- One link of a robot's track; 23 make a loop round three wheels, and pupils replace them by hand.
- Wheels: 58.2 mm across, 8 mm wide, 88 grooves 0.65 mm deep, 1.3 mm wide at the mouth and 0.8 mm at the floor.
- Fitted, each link spans 11 grooves (45 degrees), with its pins 33.0 mm from the axle and 25.27 mm apart.
- Pins: steel, 2 mm thick, 30 mm long, with nothing else to keep them in.
- The loop has no tensioner but needs about 8 N of tension at rest. The greatest pull is 18 N.
- It must stay on the wheels while the robot skids round. A rail stands 11 mm inboard of the wheel's middle plane; toward the track it ends within 22 mm of the axle, so what runs further out than that may overhang it.
- Runs on lino and carpet.
- 92,000 a year.

With no tensioner, the link itself has to be the spring. I mould it in 80 Shore A silicone at 24.5 mm pitch, so closing the loop stretches it 0.77 mm. That should give about 8 N, to be confirmed by test.

A 13.6 mm tongue sits in a 14 mm fork. The fork's 1.7 mm holes grip the pin, and the tongue turns on it in a 2.2 mm hole. The tongue is the weakest section: 18 N over 13.6 × 3.0 mm is 0.44 MPa.

The ends are 6 mm thick and the web 2.3 mm, moulded in a bow that follows the rim. Nine teeth 0.6 mm high mesh with the grooves. Four tapered lugs, 7 mm high, straddle the wheel with 0.5 mm a side at the root, and stay 0.7 mm off the rail's plane. Two ribs on the outside meet the floor.

The volume pays for a multi-cavity compression mould that parts at the pins.

The model, in build123d:

```python
"""Track link."""

import cmath
import math
from build123d import *

WHEEL_D = 58.2
WHEEL_W = 8
TEETH, LINK_GROOVES = 88, 11
LINK_W = 30
LINK_T = 6
LINK_ARCH = 9  # degrees by which each end turns toward the wheel: the link is moulded in the bow that the rim and the track's pull give it
LINK_STEP = 360 * LINK_GROOVES / TEETH
PIN_R = (WHEEL_D + LINK_T) / 2 / math.cos(math.radians(LINK_STEP / 2 - LINK_ARCH))  # the pins' circle round a wheel
SEAT = PIN_R * math.cos(math.radians(LINK_STEP / 2))  # from the line of a seated link's pins to the axle
LINK_PITCH = 24.5
KNUCKLE_R, SHOULDER, TONGUE_W, FORK_GAP = 2.6, 2.8, 13.6, 14
WEB_T, TROUGH_FLOOR, TROUGH_MOUTH, RIB_R = 2.3, 8, 11, 0.6
LINK_HOLE_D, LINK_HOLE_X = 3.8, 7.6
LUG_H, LUG_ROOT, LUG_FOOT, LUG_TIP = 7, 0.1, (5.8, 6), (3.6, 2.4)
LUG_X, LUG_TIP_X, LUG_Y = 7.4, 7, 1.5  # across the link, and along it from the end of the web
LINK_TEETH, TOOTH_H, TOOTH_FOOT, TOOTH_TIP = 9, 0.6, 1.1, 0.65
FORK_HOLE = 1.7
TONGUE_HOLE = 2.2


def spread(count, pitch):
    """Places at an even pitch, centred on zero."""
    return [(k - (count - 1) / 2) * pitch for k in range(count)]


def flat(*points):
    """Complex numbers as points of a sketch."""
    return [(p.real, p.imag) for p in points]


def pairs(x, y):
    """The four corners of a pattern."""
    return [(s * x, t * y) for s in (1, -1) for t in (1, -1)]


def link_end(along, inward):
    """A point of the link's straight end at +y, as y + z j: along it from the web, and from its middle toward the wheel."""
    return 1j * SEAT + cmath.rect(1, math.radians(LINK_ARCH)) * complex(along, inward - (WHEEL_D + LINK_T) / 2)


def link_side():
    """The link seen along its pins: a thin web that follows the rim, between two thick ends."""
    rim, face, arch = WHEEL_D / 2, LINK_T / 2, math.radians(LINK_ARCH)
    pin, shoulder = complex(LINK_PITCH / 2), (LINK_PITCH / 2 - link_end(0, 0).real) / math.cos(arch) - SHOULDER
    knuckle = [pin + cmath.rect(KNUCKLE_R, arch + math.radians(a)) for a in (82, 0, -82)]
    mouth = link_end(TROUGH_MOUTH / 2 - (rim + LINK_T) * arch, -face)
    floor = 1j * SEAT + cmath.rect(rim + WEB_T, TROUGH_FLOOR / 2 / (rim + WEB_T) - math.pi / 2)
    with BuildSketch() as side:
        with BuildLine():
            Polyline(*flat(link_end(0, face), link_end(shoulder, face), knuckle[0]))
            ThreePointArc(*flat(*knuckle))
            Polyline(*flat(knuckle[2], link_end(shoulder, -face), mouth, floor))
            mirror(about=Plane.YZ)
            for end, radius in ((link_end(0, face), rim), (floor, rim + WEB_T)):
                ThreePointArc(*flat(end, 1j * (SEAT - radius), -end.conjugate()))
        make_face()
        fillet([v for v in side.vertices() if min(abs(complex(abs(v.X), v.Y) - corner) for corner in (mouth, floor)) < 0.1], RIB_R)
    return side.sketch


def link_teeth():
    """The toothed band between the lugs: it lies on the rim from end to end."""
    pitch, flank = 360 / TEETH, math.degrees(math.atan(2 * TOOTH_H / (TOOTH_FOOT - TOOTH_TIP)))
    with BuildSketch() as band:
        with Locations((0, SEAT)):
            Circle(WHEEL_D / 2 + WEB_T / 2)
            Circle(WHEEL_D / 2, mode=Mode.SUBTRACT)
            Rectangle(LINK_PITCH - 2 * SHOULDER, WHEEL_D, align=(Align.CENTER, Align.MAX), mode=Mode.INTERSECT)
            with PolarLocations(WHEEL_D / 2 - TOOTH_H / 2, LINK_TEETH, -90 - pitch * (LINK_TEETH // 2), pitch * LINK_TEETH):
                Trapezoid(TOOTH_FOOT, TOOTH_H, flank, rotation=90)
    return band.sketch


def link_body():
    """A link without its pin holes. The tongue points to +y, the lugs to +z; the pins lie at z = 0."""
    body, side, teeth = LINK_PITCH / 2 - SHOULDER, link_side(), link_teeth()
    foot = link_end(LUG_Y, LINK_T / 2)
    with BuildPart() as part:
        extrude(Plane.YZ * side, amount=LINK_W / 2, both=True)
        with Locations([(x, body) for x in spread(2, TONGUE_W + LINK_W)]):
            Box(LINK_W, 2 * SHOULDER, 2 * LINK_T, align=(Align.CENTER, Align.MIN, Align.CENTER), mode=Mode.SUBTRACT)
        with Locations((0, -body)):
            Box(FORK_GAP, 2 * SHOULDER, 2 * LINK_T, align=(Align.CENTER, Align.MAX, Align.CENTER), mode=Mode.SUBTRACT)
        with GridLocations(2 * LINK_HOLE_X, 0, 2, 1):
            Hole(LINK_HOLE_D / 2)
        for across, end in pairs(1, 1):
            face = Pos(0, end * foot.real, foot.imag) * Rot(end * LINK_ARCH, 0, 0)
            with BuildSketch(face * Pos(across * LUG_X, 0, -LUG_ROOT)):
                Rectangle(*LUG_FOOT)
            with BuildSketch(face * Pos(across * LUG_TIP_X, 0, LUG_H)):
                Rectangle(*LUG_TIP)
            loft(ruled=True)
        extrude(Plane.YZ * teeth, amount=WHEEL_W / 2, both=True)
    return part.part


with BuildPart() as part:
    add(link_body())
    with Locations(Pos(0, LINK_PITCH / 2) * Rot(0, 90, 0)):
        Hole(TONGUE_HOLE / 2)
    with Locations(Pos(0, -LINK_PITCH / 2) * Rot(0, 90, 0)):
        Hole(FORK_HOLE / 2)

result = part.part
```
